Closes the motor end of a small planetary gearbox, 44.45 mm square. Depths run from the gear ring's face toward the motor.

- Gear ring: centring recess 39.8 mm across with 1.2 mm of free depth, and 6.2 mm sockets around two screws.
- Coupler bearing 12 × 21 × 5 mm at 0.5 to 5.5 mm. The motor's shaft can push it toward the gears.
- Motor plate at 17 mm, with a 38.1 mm lip entering 1.5 mm. Two #6-32 screws hold it, reaching 16 mm in.
- Two long #6 screws, heads 5.74 mm, clamp the gearbox. The plate has 6.2 mm holes there and must come off while they stay tight.
- Both pairs of screws lie on a 50.8 mm circle, one pair on each diagonal.
- A 5/64 inch key must reach a set screw on the coupler at 11.5 mm.
- Torque 0.49 N m; 4,000 yearly.

The awkward demand is a plate that comes off while the gearbox stays clamped. I let the long screws bear on two posts, 2 mm high, that stand in the plate's holes; the plate lifts off over the screws' heads. Its own screws run into nuts in corner notches, open to the gear side, where small crush ribs keep the nuts in place while the screws are out.

It is moulded in PA6-GF30 and cored from the motor side, with 2.5 mm walls. The bearing sits in a 26 mm boss, braced by ribs, against a lip with a 17.5 mm hole. The lip takes the motor's push, so the gears keep their end play. The seat is bored to 20.94 mm after moulding for a press fit.

A 39.6 mm spigot centres the housing in the ring, and two 6 mm hollow dowels around the long screws set its angle. A slot 5 mm wide and 7 mm deep in each of two sides lets the key in.

The part in CadQuery (millimetres):

```python
"""Input housing. z = 0 on its gear side and rises toward the gears, so depths toward the motor are negative; cored from the motor side. Its bearing stands on a lip, which takes the push of the motor's shaft."""

import math
import cadquery as cq

WALL, RIB, DRAFT, LEAST_DRAFT, LEAD_IN, POCKET_CORNER = 2.5, 1.6, 1, 0.6, 0.3, 0.8
NO_6_HOLE = 3.8
NUT_THICK = 2.8
BEARING_6801 = (12, 21, 5, 14.9)
BEARING_PRESS = 0.06
BOX, BOX_CORNER = 44.45, 4.5
HOUSING_LENGTH = 17
BOLT_RADIUS = 25.4
STACK_ANGLE, MOUNT_ANGLE = 45, 135  # the two diagonals
NOTCH_WIDTH = 8.35
NOTCH_DEPTH = 8
NUT_GRIP, CRUSH_RIB, CRUSH_RIB_X = 7.8, 1.2, (-1.4, 0.6)  # crush ribs keep each nut in its notch while its screw is out
CORNER_BOSS = 12.4
INPUT_BOSS, INPUT_BOSS_HEIGHT, INPUT_LIP_BORE, INPUT_LIP = 26, 6, 17.5, 1.5
SPIGOT = 39.6
SPIGOT_HEIGHT = 1
KEY_BOSS = 6
HEAD_POST = 2  # the stack screws bear on posts inside the motor plate, which comes off over their heads and leaves the gears shut in
RING_BORE = 37.6
KEY_SLOT_WIDTH, KEY_SLOT_DEPTH = 5, 7
GEAR_CHAMFER = 0.2
GEAR_DEPTH = 3.2
RING_DEPTH = GEAR_DEPTH + GEAR_CHAMFER  # where the ring's teeth begin


def slope(length, angle=DRAFT):
    return length * math.tan(math.radians(angle))


def diagonal(angle):
    """The two screw places on one diagonal of the gearbox."""
    x, y = BOLT_RADIUS * math.cos(math.radians(angle)), BOLT_RADIUS * math.sin(math.radians(angle))
    return [(x, y), (-x, -y)]


def half_section(points):
    """The sketch, from (radius, z) points, that a round piece is revolved from."""
    return cq.Workplane("XZ").polyline(points).close()


def seat_section(diameter, mouth, floor):
    """Half section of a round seat with its lead-in."""
    r, lead = diameter / 2, math.copysign(LEAD_IN, floor - mouth)
    return half_section([(0, mouth), (r + LEAD_IN, mouth), (r, mouth + lead), (r, floor), (0, floor)])


def nut_notches(angle, mouth, depth):
    """Two corner notches that keep a nut from turning; they narrow toward their floor, where crush ribs grip its flats."""
    point = NOTCH_WIDTH / math.sqrt(3)
    notch = (
        cq.Workplane("XY", origin=(0, 0, mouth))
        .polyline([(-point, 0), (-point / 2, -NOTCH_WIDTH / 2), (NOTCH_WIDTH, -NOTCH_WIDTH / 2), (NOTCH_WIDTH, NOTCH_WIDTH / 2), (-point / 2, NOTCH_WIDTH / 2)])
        .close()
        .extrude(depth, taper=DRAFT)
    )
    for x in CRUSH_RIB_X:
        for side in (1, -1):
            foot = cq.Vector(x, side * (NUT_GRIP + CRUSH_RIB) / 2, mouth + depth)
            notch = notch.cut(cq.Solid.makeCylinder(CRUSH_RIB / 2, NUT_THICK, foot))
            notch = notch.cut(cq.Solid.makeCone(CRUSH_RIB / 2, CRUSH_RIB / 6, CRUSH_RIB, foot + cq.Vector(0, 0, NUT_THICK)))
    notch = notch.translate((BOLT_RADIUS, 0, 0)).rotate((0, 0, 0), (0, 0, 1), angle)
    return notch.union(notch.rotate((0, 0, 0), (0, 0, 1), 180))


def spigot_section(z, outside, height):
    """Half section of the thin ring that centres one housing in the next."""
    r, inner = outside / 2, (RING_BORE + 2 * slope(RING_DEPTH)) / 2
    return half_section([(inner, z), (r, z), (r, z + height - 0.2), (r - 0.2, z + height), (inner, z + height)])


def key_slots():
    """A slot in each of the two sides that face along x, for the key that locks the coupler."""
    return (
        cq.Workplane("XY", origin=(0, 0, -HOUSING_LENGTH))
        .rect(2 * BOX, KEY_SLOT_WIDTH)
        .extrude(KEY_SLOT_DEPTH, taper=3 * DRAFT)
        .edges("|X and >Z")
        .fillet(1.5)
    )


seat = seat_section(BEARING_6801[1] - BEARING_PRESS, -INPUT_BOSS_HEIGHT, SPIGOT_HEIGHT - INPUT_LIP).revolve(360, (0, 0, 0), (0, 1, 0))
spigot = spigot_section(0, SPIGOT, SPIGOT_HEIGHT).revolve(360, (0, 0, 0), (0, 1, 0))

outline = cq.Sketch().rect(BOX, BOX).vertices().fillet(BOX_CORNER).reset()
room = (
    cq.Sketch()
    .rect(BOX - 2 * WALL, BOX - 2 * WALL)
    .parray(BOLT_RADIUS, STACK_ANGLE, 360, 4)
    .circle(CORNER_BOSS / 2, mode="s")
    .reset()
    .vertices("<X or >X or <Y or >Y")
    .fillet(POCKET_CORNER)
    .reset()
)
housing = cq.Workplane("XY", origin=(0, 0, -HOUSING_LENGTH)).placeSketch(outline).extrude(HOUSING_LENGTH, taper=DRAFT)
housing = housing.cut(
    cq.Workplane("XY", origin=(0, 0, -HOUSING_LENGTH)).placeSketch(room).extrude(HOUSING_LENGTH - WALL, taper=DRAFT)
)

ceiling = cq.Workplane("XY", origin=(0, 0, -WALL))
housing = housing.union(ceiling.circle(INPUT_BOSS / 2).extrude(WALL - INPUT_BOSS_HEIGHT, taper=DRAFT))
for length, width in ((BOX - WALL, RIB), (RIB, BOX - WALL)):
    housing = housing.union(ceiling.rect(length, width).extrude(WALL - INPUT_BOSS_HEIGHT, taper=DRAFT))

housing = (
    housing.union(spigot)
    .union(cq.Solid.makeCone(INPUT_BOSS / 2 + LEAD_IN, INPUT_BOSS / 2, SPIGOT_HEIGHT))
    .cut(seat)
    .cut(cq.Workplane("XY").cylinder(INPUT_BOSS_HEIGHT, INPUT_LIP_BORE / 2))
    .cut(nut_notches(MOUNT_ANGLE, 0, -NOTCH_DEPTH))
    .cut(key_slots())
)

for x, y in diagonal(STACK_ANGLE):
    post = cq.Vector(x, y, -HOUSING_LENGTH - HEAD_POST)
    housing = (
        housing.union(cq.Solid.makeCone(KEY_BOSS / 2, KEY_BOSS / 2 - 0.1, SPIGOT_HEIGHT, cq.Vector(x, y, 0)))
        .union(cq.Solid.makeCone(KEY_BOSS / 2 - 0.1, KEY_BOSS / 2, HEAD_POST, post))
        .cut(cq.Solid.makeCylinder(NO_6_HOLE / 2, HEAD_POST, post))
    )

for x, y in diagonal(STACK_ANGLE) + diagonal(MOUNT_ANGLE):
    housing = housing.cut(
        cq.Solid.makeCone(
            NO_6_HOLE / 2,
            NO_6_HOLE / 2 + slope(HOUSING_LENGTH + SPIGOT_HEIGHT, LEAST_DRAFT),
            HOUSING_LENGTH + SPIGOT_HEIGHT,
            cq.Vector(x, y, -HOUSING_LENGTH),
        )
    )

result = housing
```
